- Joins the column of a ceiling-hung robot to the base below it, and leads cables and air tubes from the base to a hose on top.
- Datum: the shoulder axis and the base's top face; y runs to the rear.
- Base, at height 0: four M8 screws come from below at x ±76, y −10 and 140; two 6 mm dowels at x ±76, y 65.
- Column, underside at height 127, axis at y 112: a 48 mm spigot 3 mm long, six M8 threads on a 62 mm circle, a 6 mm dowel at y 78.
- Hose fitting: M32 x 1.5, 9.5 mm long, on the shoulder axis, seated at height 127.
- The column's screws are driven from below, before the base is fitted.
- Load: about 600 N m of tilting at the column, from thrust and weight at the arm, and 98 N m of twist.
- Dry indoor use; 400 a year.

The part has to be a hollow box between two bolted faces, with room inside for the lines and a wrench. I cast it in A356 in sand with one core. The inside is open toward the base, so the core is well supported and the wrench has its way in. The side walls thin from 4.3 mm at the nose to 3.6 mm near the rear corners, with 1° draft.

Only the flange and the roof are milled. The flange is 15 mm thick, which gives the M8 threads almost two diameters in aluminium. The roof is 9.5 mm, the full length of the hose fitting's thread. It is spot-faced to 8 mm under the column's screw heads, and 5.5 mm remain under the 4 mm deep spigot pocket.

Tilting loads the worst column screw with 2 × 600 / (6 × 0.031) = 6.5 kN, under half of an M8's preload of about 16 kN. The spigot centres the column and the dowel sets its angle. Toward the nose the top falls away in a slanted ledge, and a narrower turret carries the hose fitting.

The part in CadQuery (millimetres):

```python
"""Conduit housing. The base's top face, height 0 in the brief, lies at z = 273 here; the shoulder axis is x = y = 0."""

import math
import cadquery as cq

LINK_LENGTH = 300
DRAFT = 1
STOCK, SEAT_STOCK = 2, 1.5  # on the castings, to machine off faces and screw seats
CAST_FILLET = 3
FOOT_FILLET = 2.5
CLEAR = {3: 3.4, 4: 4.5, 5: 5.5, 8: 9}  # ISO 273 medium
DOWEL = 6
DOWEL_FIT = 0.02
LEAD_IN = 0.5
COLUMN_Y = 112
COLUMN_SPIGOT, SPIGOT_HEIGHT, COLUMN_PCD = 48, 3, 62
COLUMN_DOWEL = (0, COLUMN_Y - 34)
HOUSING_TOP, HOUSING_FLANGE = 400, 15
WEDGE = (39, -26, 63, 158)  # nose radius, its centre, half width at the rear, rear face
TURRET = (32, -23, 52, 150)
LEDGE = ((-70, 326), (46, HOUSING_TOP))  # (y, z) of the slanted ledge's ends
HOUSING_WALL, HOUSING_ROOF = 4, 9.5
ROOF_SEAT, SPIGOT_FLOOR = HOUSING_TOP - HOUSING_ROOF + SEAT_STOCK, HOUSING_TOP - SPIGOT_HEIGHT - 1
SPOT_FACE = 15  # under M8 heads
FITTING_THREAD = 32
BASE_TOP = 273
BASE_R = 67
FLANGE_HALF, FLANGE_FRONT, FLANGE_REAR, FLANGE_CORNER = 87, -22, 159, 8
FLANGE_NOSE = (40, -52)
BASE_BOLTS = [(x, y) for x in (-76, 76) for y in (-10, 140)]
BASE_DOWELS = [(x, 65) for x in (-76, 76)]


def polar(r, angle, x=0, y=0):
    return x + r * math.cos(math.radians(angle)), y + r * math.sin(math.radians(angle))


def ring(pcd, count, start=0, y=0):
    return [polar(pcd / 2, start + k * 360 / count, 0, y) for k in range(count)]


def wedge(nose_r, nose_y, half, rear, corner=6):
    """A round nose, straight flanks and a square rear."""
    lean = math.asin((nose_r - corner) / math.hypot(half - corner, rear - corner - nose_y)) - math.atan2(half - corner, rear - corner - nose_y)
    a = polar(nose_r, math.degrees(lean), 0, nose_y)
    x = a[0] - (rear - a[1]) * math.tan(lean)
    outline = (
        cq.Workplane("XY")
        .moveTo(*a)
        .lineTo(x, rear)
        .lineTo(-x, rear)
        .lineTo(-a[0], a[1])
        .threePointArc((0, nose_y - nose_r), a)
        .wire()
    )
    return cq.Sketch().face(outline.val()).vertices(">Y").fillet(corner).reset()


def flange_outline():
    x, y = FLANGE_NOSE
    corners = [(FLANGE_HALF, FLANGE_FRONT), (FLANGE_HALF, FLANGE_REAR), (-FLANGE_HALF, FLANGE_REAR), (-FLANGE_HALF, FLANGE_FRONT), (-x, y), (x, y)]
    return (
        cq.Sketch()
        .polygon(corners + corners[:1])
        .vertices(">X or <X")
        .fillet(FLANGE_CORNER)
        .reset()
        .circle(BASE_R + 0.5)
        .clean()
    )


def drafted(outline, start, end, angle=DRAFT):
    """The outline at height start, narrowing by the angle on its way up to end."""
    return cq.Workplane("XY", origin=(0, 0, start)).placeSketch(outline).extrude(end - start, taper=angle)


def slab(low, high):
    """A block wider than the part, between two heights."""
    return cq.Workplane("XY", origin=(0, 0, low)).box(LINK_LENGTH, 2 * LINK_LENGTH, high - low, centered=(True, True, False))


def across(*corners, reach=120):
    """A prism through the whole width, from its (y, z) corners."""
    return cq.Workplane("YZ").polyline(corners).close().extrude(reach, both=True)


def holes(places, d, start, end):
    """Cutters for round holes along z, from one height to another."""
    return cq.Workplane("XY", origin=(0, 0, start)).pushPoints(places).circle(d / 2).extrude(end - start)


def housing_body():
    flange_top, top = BASE_TOP + HOUSING_FLANGE, HOUSING_TOP + STOCK
    (y0, z0), (y1, z1) = LEDGE
    slope = (z1 - z0) / (y1 - y0)
    over = (y1 + STOCK / slope, top)

    def on_ledge(edge):
        at = edge.Center()
        return abs(at.z - z0 - slope * (at.y - y0)) < 0.01

    # the wedge, blended into the flange's top as far as the flange reaches
    body = (
        drafted(wedge(*WEDGE), flange_top, top)
        .union(slab(flange_top - 1, flange_top))
        .edges(cq.selectors.BoxSelector((-100, -200, flange_top - 0.1), (100, 200, flange_top + 0.1)))
        .fillet(FOOT_FILLET)
        .intersect(drafted(flange_outline(), BASE_TOP - STOCK, top))
        .cut(across((y0, z0), over, (over[0], top + 1), (y0, top + 1)))
    )
    # the turret, with a fillet where it stands on the ledge
    body = (
        body.union(drafted(wedge(*TURRET), flange_top, top))
        .edges(cq.selectors.BoxSelector((-43, -60, z0), (43, 60, top + 1), boundingbox=True))
        .filter(on_ledge)
        .fillet(FOOT_FILLET)
    )
    return body.union(drafted(flange_outline(), BASE_TOP - STOCK, flange_top))


def housing_room():
    """The cored inside, open toward the base"""
    (y0, z0), (y1, z1) = LEDGE
    wide, narrow = [
        drafted(wedge(r - HOUSING_WALL, y, half - HOUSING_WALL, rear - HOUSING_WALL, 7), BASE_TOP - STOCK, HOUSING_TOP - HOUSING_ROOF)
        .faces(">Z")
        .edges()
        .fillet(CAST_FILLET)
        for r, y, half, rear in (WEDGE, TURRET)
    ]
    return wide.cut(across((y0, z0 - 6), (y1, z1 - 6), (y0, z1))).union(narrow)


# pocket for the column's spigot
r, low = COLUMN_SPIGOT / 2, SPIGOT_FLOOR
pocket = (
    cq.Workplane("XZ", origin=(0, COLUMN_Y, 0))
    .polyline([(0, low), (r, low), (r, HOUSING_TOP - LEAD_IN), (r + LEAD_IN, HOUSING_TOP), (0, HOUSING_TOP)])
    .close()
    .revolve(360, (0, 0, 0), (0, 1, 0))
)

housing = (
    housing_body()
    .cut(housing_room())
    .intersect(slab(BASE_TOP, HOUSING_TOP))
    .cut(holes([(0, 0)], FITTING_THREAD, ROOF_SEAT - 2, HOUSING_TOP))
    .cut(pocket)
    .cut(holes(ring(COLUMN_PCD, 6, y=COLUMN_Y), CLEAR[8], ROOF_SEAT, HOUSING_TOP))
    .cut(holes(ring(COLUMN_PCD, 6, y=COLUMN_Y), SPOT_FACE, ROOF_SEAT - 2, ROOF_SEAT))
    .cut(holes([COLUMN_DOWEL], DOWEL + DOWEL_FIT, ROOF_SEAT - 2, HOUSING_TOP))
    .cut(holes(BASE_BOLTS, 8, BASE_TOP, BASE_TOP + HOUSING_FLANGE))
    .cut(holes(BASE_DOWELS, DOWEL - DOWEL_FIT, BASE_TOP, BASE_TOP + HOUSING_FLANGE))
)

result = housing
```
